Datum: drive shaft axis on the drive block's side face; x toward the motor, z outward.
- Joins a servo motor to the drive block of a linear axis and keeps their shafts parallel.
- Block: M8 at (±42, ±28), 6 mm dowel at (42, 0), and a 47 mm bearing standing 3 proud at the datum. A 40 mm pulley hub turns from z 8 outward.
- Motor, from behind: axis at x 146.5, movable 3 each way along x; 95 pilot 3 high; four M8 on a 115 circle at 45°; a ring and its screw head, sweeping 50 mm, turn round its shaft.
- In front: a nut plate on the motor's screws. An M4 x 16 jack screw, 4 above the front face, pulls it outward; its head must bear at x 194.
- Box cover, 259 x 107 inside, centred at x 71; its posts screw in (M4) at x 57 and 193, y ±23.
- Belt: 605 N between the shafts, at z 47.5.
- 300 a year, dry.

The shafts stay parallel only if bearing seat, dowel hole and motor seat agree, so I mill all three in one set-up from 6061-T6 plate. The protruding bearing centres the plate in a 3.1 mm deep seat, and the dowel stops it turning. A 42 mm bore lets the pulley hub in with 1 mm to spare.

The plate is 15 mm thick. The belt acts 40 mm from its mid-plane, which gives 24 N·m, or about 12.5 MPa at the first pair of motor slots, where the slots leave 88 mm of width and the pilot recess thins the middle 58 mm of it to 11.5 mm. The outline, 258 x 106 mm, leaves the cover 0.5 mm all round.

For the motor's travel, its pilot recess, window and four screw holes are all slots, 6 mm longer than wide. A lug 6 x 20 x 8 mm is left standing on the front for the jack screw's head. That costs thicker stock, but saves a bracket and its screws. Counterbores leave 8 mm under the M8 heads.

The model, in CadQuery:

```python
"""Gear plate. Origin on the drive shaft, at the face that lies on the drive block."""

from math import sqrt
import cadquery as cq

PITCH = {3: 0.5, 4: 0.7, 5: 0.8, 6: 1.0, 8: 1.25}
CORE = {3: 2.5, 4: 3.3, 5: 4.2, 6: 5.0, 8: 6.8}
CLEAR = {3: 3.4, 4: 4.5, 5: 5.5, 6: 6.6, 8: 9.0}
LEAD_IN = 0.5
REAM_ROOM = 1.5  # reamed depth under a dowel
FAR_BEARING = (20, 42, 12, 27)  # 6004
NEAR_BEARING = (25, 47, 12, 32)  # 6005
SIDES = (-1, 1)
STANDING = (True, True, False)
DOWEL_D = 6
DOWEL_L = 16
DOWEL_HOLE = DOWEL_L / 2 + REAM_ROOM
CENTRES = 146.5  # for a belt 500 long
DRIVE_AT = 60
PLATE_GRIP = 8
PLATE_SEAT = 16
NEAR_PILOT = 3  # the near bearing stands so far out of the block and centres the gear plate
BOX_L = 262
BOX_H = 110
BOX_T = 1.5
BOX_PLAY = 0.5
BOX_X = BOX_L / 2 - DRIVE_AT
GEAR_L, GEAR_H, GEAR_T, GEAR_R = BOX_L - 2 * (BOX_T + BOX_PLAY), BOX_H - 2 * (BOX_T + BOX_PLAY), 15, 3
GEAR_SCREWS = [(a * 42, b * 28) for a in SIDES for b in SIDES]
GEAR_DOWEL, GEAR_BORE, GEAR_SEAT = (42, 0), FAR_BEARING[1], NEAR_PILOT + 0.1
POSTS = [(x, s * 23) for x in (57, 193) for s in SIDES]
POST_THREAD = 7.5
MOTOR_PILOT = 95
MOTOR_PILOT_H = 3
MOTOR_CIRCLE = 115
MOTOR_HOLES = [(a * MOTOR_CIRCLE / sqrt(8), b * MOTOR_CIRCLE / sqrt(8)) for a in SIDES for b in SIDES]
MOTOR_SHIFT, PILOT_RECESS, MOTOR_WINDOW = 6, (MOTOR_PILOT + 0.2, MOTOR_PILOT_H + 0.5), 54
NUT_PLATE_T = 8
JACK_X, JACK_Z, JACK_LUG = 194, GEAR_T + NUT_PLATE_T / 2, (6, 20, NUT_PLATE_T)  # the lug that the jack screw's head bears on


# lug for the jack screw
lug = (
    cq.Workplane("XY")
    .box(*JACK_LUG, centered=STANDING)
    .translate((JACK_X - JACK_LUG[0] / 2, 0, GEAR_T))
    .copyWorkplane(cq.Workplane("YZ", origin=(JACK_X, 0, JACK_Z)))
    .pushPoints([(0, 0)])
    .hole(CLEAR[4], JACK_LUG[0])
)

plate = (
    cq.Workplane("XY")
    .box(GEAR_L, GEAR_H, GEAR_T, centered=STANDING)
    .translate((BOX_X, 0, 0))
    .edges("|Z")
    .fillet(GEAR_R)
    .copyWorkplane(cq.Workplane("XY"))
    .pushPoints([(0, 0)])
    .circle(GEAR_BORE / 2)
    .cutBlind(GEAR_T)
    .pushPoints([(CENTRES, 0)])
    .slot2D(MOTOR_SHIFT + MOTOR_WINDOW, MOTOR_WINDOW)
    .cutBlind(GEAR_T)
    .pushPoints([(CENTRES + x, y) for x, y in MOTOR_HOLES])
    .slot2D(MOTOR_SHIFT + CLEAR[8], CLEAR[8])
    .cutBlind(GEAR_T)
    # the motor's pilot slides in here
    .pushPoints([(CENTRES, 0)])
    .slot2D(MOTOR_SHIFT + PILOT_RECESS[0], PILOT_RECESS[0])
    .cutBlind(PILOT_RECESS[1])
    # seats for the near bearing and the dowel, with their lead-ins
    .pushPoints([(0, 0)])
    .circle(NEAR_BEARING[1] / 2)
    .cutBlind(GEAR_SEAT)
    .pushPoints([GEAR_DOWEL])
    .circle(DOWEL_D / 2)
    .cutBlind(DOWEL_HOLE)
    .edges(
        cq.selectors.NearestToPointSelector((0, 0, 0))
        + cq.selectors.NearestToPointSelector((*GEAR_DOWEL, 0))
    )
    .chamfer(LEAD_IN)
    .copyWorkplane(cq.Workplane("XY", origin=(0, 0, GEAR_T)))
    .pushPoints(GEAR_SCREWS)
    .cboreHole(CLEAR[8], PLATE_SEAT, GEAR_T - PLATE_GRIP)
    # blind threads, with two pitches of their core hole under them
    .pushPoints(POSTS)
    .cboreHole(CORE[4], 4, POST_THREAD, POST_THREAD + 2 * PITCH[4])
    .union(lug)
)

result = plate
```
